Half a turn of a hand lever opens a peristaltic pump's head. The lever's camshaft carries the block that squeezes the tube, and this cam on its rear end must raise shaft and block by 32 mm. Millimetres: x across and y up from the rotor's axis, z forward from the head's back.

- **Camshaft:** at y 67 when shut. Its spigot is 9.96 across, from z 2 to a shoulder at z 11.5, with a 3 mm cross hole at z 6.5. Shut, that hole stands 3° from upright.
- **Support:** the cam works between a floor at y 58.6 and a screw's flat steel tip, 2 across, at y 107 and z 7.5. The screw moves 0.35 either way.
- **Room:** x −42 to 26, z 0 to 12.
- **Load:** shut, 490 N upward against the tip. The hand can apply 8.2 N·m.
- **Surroundings:** damp from wiping and burst tubes.
- **Quantity:** 200 a year.

A round disc bored 16 mm off centre moves the shaft by 2 × 16 = 32 mm in half a turn. Being round, it measures 48 mm at every angle, so it always fits the 48.4 mm between floor and screw, and still has 0.05 mm with the screw fully down. At the thin side, 24 − 16 − 5 = 3 mm of wall remains around the bore.

The screw's tip is small, so the contact pressure decides the material: 0.42 × √(490 × 200,000 / (2 × 24)) = 600 N/mm². Stainless 304 yields at about 210 N/mm² and would dent. Stainless 420 can be hardened and stands the damp. The disc is turned oversize, reamed off centre, drilled, hardened and then ground.

A 3 mm hole for a spring pin enters from the thin side, crosses the bore and ends 26 mm short of the high side, which stays whole where it carries the load. The hand's torque puts 8,200 / 10 = 820 N on the pin at each side of the spigot. The disc is 9.5 mm thick, as long as the spigot.

The part in build123d (millimetres):

```python
"""Cam, drawn upright with its high side towards +y: x and y from the bore's axis, z from the head's back. Shut, it stands 3 degrees from this."""

from build123d import *

CAM_D = 48
CAM_Z = (2, 11.5)
THROW = 16
CAM_BORE = 10
CAM_PIN = Location((0, 0, 6.5), (-90, 0, 0))
CUT = Mode.SUBTRACT
ON_FLOOR = (Align.CENTER, Align.CENTER, Align.MIN)


def bore(d, start, end, places=((0, 0),), plane=Plane.XY):
    """Flat-bottomed or through holes along the plane's z, in the piece being built."""
    with Locations(*[plane.location * Pos(x, y, (start + end) / 2) for x, y in places]):
        Cylinder(d / 2, abs(end - start), mode=CUT)


with BuildPart() as cam:
    with Locations((0, THROW, CAM_Z[0])):
        Cylinder(CAM_D / 2, CAM_Z[1] - CAM_Z[0], align=ON_FLOOR)
    chamfer(cam.edges(), 0.5)
    bore(CAM_BORE, *CAM_Z)
    bore(3, -CAM_D, 14, plane=Plane(CAM_PIN))

result = cam.part
```
